- Carries a float on a pool robot's side, and is leaned back by the stream as the robot moves.
- Datum: fin axis and the robot's middle plane; sizes at rest, as (behind, above) the axis, with y from the plane.
- Shaft: 6 mm, flat 2.3 mm from its centre and facing up, ends at y = 164, with an M3 thread.
- A pocket in the shell, floor at y = 153.6, reaches 20.5 mm ahead of the axis and below it. Its end, 12.9 mm behind, must stop the swing at 95°.
- At rest the arm lies on a ledge 5.5 mm above the axis, 23.5 to 38 mm behind, from y = 147.
- The float lies on a plane at y = 127.5, within (107 to 198, 14 to 103), on 5 mm pegs at (139, 83) and (169, 48).
- The turret sweeps to y = 71.
- Push: 30 N sideways, 165 mm from the axis.
- Pool water, sun. 30,000 a year.

The arm has to come in from the shaft outside the shell to the float 36.5 mm further inward. I sweep it as one bent sheet, 2.6 mm thick, with a rim all round. The rim makes the root a channel 8 mm deep, several times as stiff as a flat sheet of the same weight. Under the sideways push I estimate 53 MPa there, close to what polycarbonate stands, so it has to be tested.

A slanted vane on the inner side, 2.4 mm thick at its root and reaching to y = 94, gives the stream something to lean on. The hub has a D-shaped bore, so fin and shaft turn together. The nose ahead of it meets the pocket's end, and a 9 mm peg lies on the ledge. Everything draws in one direction, so the mould needs no slides.

The part in build123d (millimetres):

```python
"""Far arm: the near arm, mirrored.

X runs to the robot's rear and Y up, with the fin axis at (-19, 132); Z = 0 is the robot's middle plane.
The near arm is drawn outward along +Z. The far arm, the result, lies at negative Z: the brief's y is its -Z.
"""

import functools
from math import atan2, cos, degrees, hypot, radians, sin, tan
from build123d import *

DRAFT = 1
RIB_DRAFT = 0.6
ROUND, ROOT = 1.5, 1  # radii in the inside corners of mouldings: between walls, and at the roots of thinner walls and bosses
CLEAR = {2.9: 3.2, 3: 3.4, 3.5: 4}  # holes that screws pass through
PIVOT = (-19, 132)
FIN_SHAFT_D = 6
FIN_SHAFT_Y = (70, 164)
FIN_FLAT = 2.3
POCKET_Y = 153.6
REST_PEG, REST_PEG_D, REST_PEG_Y = (13, 142), 9, 148
ARM_Y, ROOT_RIM_Y, BLADE_Y, ARM_T, ARM_RIM_T, ARM_RIM_Y, ARM_SWEEP, ARM_HUB_D = 166.5, 158.5, 127.5, 2.6, 2.8, 120.5, 20, 13
ARM = [(-39.5, 112.5, 8), (-13, 128.3, 30), (42, 123, 45), (70, 143, 10), (92, 143, 40), (162, 156, 47), (181.5, 199.5, 62), (181.5, 235.5, 8),
       (106, 238.5, 56), (77, 211, 25), (64, 175, 30), (16, 154, 90), (-37, 147.5, 18)]
ARM_FACE = [(-90, 60), (260, 60), (260, BLADE_Y), (86, BLADE_Y, 8), (62, 152, 35), (32, ARM_Y, 70), (-90, ARM_Y)]  # (along the sweep, height)
ARM_EDGE = [(-90, 60), (260, 60), (260, ARM_RIM_Y), (82, ARM_RIM_Y, 14), (58, 145, 35), (26, ROOT_RIM_Y, 60), (-90, ROOT_RIM_Y)]
ARM_RIBS, ARM_CROSS_RIB = [(68, 184), (74, 193), (78, 202), (82, 211)], (57, 150, 175)
VANE, VANE_Y = ((87, 167), (180, 226)), 94
FLOAT_PEGS = ((120, 215), (150, 180))
CUT = Mode.SUBTRACT


def polar(radius, angle):
    return radius * cos(radians(angle)), radius * sin(radians(angle))


def rect(x0, x1, y0, y1, radius=0):
    return [(x0, y0, radius), (x1, y0, radius), (x1, y1, radius), (x0, y1, radius)]


def sketch(corners, z=0, inset=0, on_axis=False):
    """A face through corners at height z, drawn in by inset."""
    points = [Vector(c[0], c[1], z) for c in corners]
    sense = 1 if sum(p.cross(q).Z for p, q in zip(points, points[1:] + points[:1])) > 0 else -1
    ends = []
    for k, point in enumerate(points):
        a, b = (point - points[k - 1]).normalized(), (points[(k + 1) % len(points)] - point).normalized()
        turn = atan2(a.cross(b).Z, a.dot(b))
        corner = point + Vector(-a.Y - b.Y, a.X + b.X) * (sense * inset / (1 + a.dot(b)))
        if on_axis and point.X == 0:
            corner = Vector(0, corner.Y, z)
        if len(corners[k]) > 2 and corners[k][2]:
            radius = max(corners[k][2] - inset * (1 if turn * sense > 0 else -1), 0.3)
            reach, rise = radius * tan(abs(turn) / 2), radius * (1 / cos(turn / 2) - 1)
            ends.append((corner - a * reach, corner + (b - a).normalized() * rise, corner + b * reach))
        else:
            ends.append((corner,))
    edges = []
    for here, after in zip(ends, ends[1:] + ends[:1]):
        if len(here) == 3:
            edges.append(Edge.make_three_point_arc(*here))
        edges.append(Edge.make_line(here[-1], after[0]))
    return Face(Wire(edges))


def section(corners, inset=0):
    """A half section (radius, z) to revolve about Z."""
    return Plane.XZ * sketch(corners, inset=inset, on_axis=True)


def walls(corners, z0, z1, draft=DRAFT, inset=0):
    """The two sketches of a drafted wall: as given at z0, narrower at z1."""
    return [sketch(corners, z0, inset), sketch(corners, z1, inset + abs(z1 - z0) * tan(radians(draft)))]


def prism(corners, z0, z1, draft=DRAFT, inset=0):
    return Solid.make_loft([face.outer_wire() for face in walls(corners, z0, z1, draft, inset)], ruled=True)


def turned(corners, inset=0):
    return Solid.revolve(section(corners, inset), 360, Axis.Z)


def peg(diameter, z0, z1, at=(0, 0), draft=RIB_DRAFT):
    """A round boss or hole: its diameter at z0, narrower at z1."""
    tip = diameter / 2 - abs(z1 - z0) * tan(radians(draft))
    return Pos(*at) * turned([(0, z0), (diameter / 2, z0), (tip, z1), (0, z1)])


def d_peg(diameter, flat, z0, z1):
    """A round with one flat on its +Y side."""
    return peg(diameter, z0, z1, draft=0) - prism(rect(-diameter, diameter, flat, diameter), min(z0, z1) - 1, max(z0, z1) + 1, 0)


def creases(part, where):
    """The edges at which two faces meet at an angle, and whose points lie where the test says."""
    normals = {}
    for face in part.faces():
        for edge in face.edges():
            if edge.length > 0.01 and all(where(edge @ t) for t in (0.1, 0.5, 0.9)):
                normals.setdefault(edge, []).append(face.normal_at(edge @ 0.5))
    return [edge for edge, pair in normals.items() if pair[0].get_angle(pair[-1]) > 20]


def level(point, z):
    return abs(point.Z - z) < 0.01


def off_axis(point, x=0, y=0):
    return hypot(point.X - x, point.Y - y)


def rounded(shape, radius, where):
    """The shape with those of its creases rounded that lie where the test says."""
    return shape.solid().fillet(radius, creases(shape.solid(), where))


def footed(shape, z, way, radius):
    """A wall or boss with a fillet round its root, where it leaves the face at z along way."""
    box = shape.bounding_box()
    land = prism(rect(box.min.X - 2 * radius, box.max.X + 2 * radius, box.min.Y - 2 * radius, box.max.Y + 2 * radius), z, z - way * 0.5, 0)
    return rounded(shape + land, radius, lambda p: level(p, z) and box.min.X - radius < p.X < box.max.X + radius and box.min.Y - radius < p.Y < box.max.Y + radius)


SIDE = Rot(90, 0, 0)  # stands an outline drawn in (length, height) upright, with its height along Z


def arm_slab(corners, inset=0):
    """All that lies inward of one of the arm's swept faces."""
    way = Vector(*polar(1, ARM_SWEEP))
    return Plane((0, PIVOT[1] - 1, 0), x_dir=way, z_dir=(way.Y, -way.X, 0)) * prism(corners, -150, 150, 0, inset)


def arm_outline(inset=0, z0=ARM_RIM_Y - 3, z1=ARM_Y + 1):
    return prism(ARM, z0, z1, DRAFT, inset + (z0 - ARM_RIM_Y) * tan(radians(DRAFT)))


@functools.cache
def make_near_arm():
    (x0, z0), (x1, z1) = VANE
    length, inner = hypot(x1 - x0, z1 - z0), BLADE_Y - ARM_T
    with BuildPart() as room:
        add(arm_outline(ARM_RIM_T) & arm_slab(ARM_FACE, ARM_T))
        fillet(creases(room, lambda p: p.Z > ARM_RIM_Y), ROUND)
        for x, z in ARM_RIBS:
            add(prism(rect(x - 8, 95, z - 0.7, z + 0.7), ARM_RIM_Y - 3, 150, -RIB_DRAFT), mode=CUT)
        x, *span = ARM_CROSS_RIB
        add(prism(rect(x - 0.6, x + 0.6, *span), ARM_RIM_Y + 10, ARM_Y, -RIB_DRAFT), mode=CUT)
    with BuildPart() as arm:
        add(arm_outline() & arm_slab(ARM_FACE))
        add(room.part, mode=CUT)
        add(arm_slab(ARM_EDGE), mode=CUT)
        # the vane that the stream pushes on
        blade = prism(rect(-5, length + 5, -1.2, 1.2), inner + 1, VANE_Y - 1, RIB_DRAFT)
        shape = SIDE * prism([(0, inner + 1), (4, VANE_Y, 4), (length - 1.5, VANE_Y, 4), (length, inner + 1)], -5, 5, 0)
        add(Pos(x0, z0) * Rot(0, 0, degrees(atan2(z1 - z0, x1 - x0))) * footed(blade & shape, inner, -1, ROOT) & arm_outline(0.5, VANE_Y - 1))
        # hub on the fin shaft, and the peg that rests on the shell
        hub = peg(ARM_HUB_D, ARM_Y - 1, POCKET_Y + 0.4, PIVOT)
        add([hub, footed(hub, ARM_Y - ARM_T, -1, ROOT) & arm_outline(0.5)])
        add(Pos(*PIVOT) * d_peg(FIN_SHAFT_D + 0.02, FIN_FLAT, POCKET_Y, FIN_SHAFT_Y[1]), mode=CUT)
        add(peg(CLEAR[3], POCKET_Y, ARM_Y + 1, PIVOT, 0), mode=CUT)
        add(peg(REST_PEG_D, REST_PEG_Y + 2, ARM_Y - 1, REST_PEG, -RIB_DRAFT) + peg(REST_PEG_D, REST_PEG_Y + 2, REST_PEG_Y, REST_PEG))
        fillet(creases(arm, lambda p: p.Z > ARM_Y - ARM_T - 0.5 and off_axis(p, *REST_PEG) < REST_PEG_D / 2 + 0.3), ROOT)
        add(peg(5.4, ARM_Y + 1, REST_PEG_Y + 2, REST_PEG), mode=CUT)
        loft(walls(rect(2, 4, 136, 149), ARM_Y - 1, 156), ruled=True)
        add([peg(5.15, BLADE_Y + 1, BLADE_Y - 1.2, at) for at in FLOAT_PEGS], mode=CUT)
    return arm.part


near = make_near_arm()

with BuildPart() as far:
    add(near)
    mirror(about=Plane.XY, mode=Mode.REPLACE)

result = far.part
```
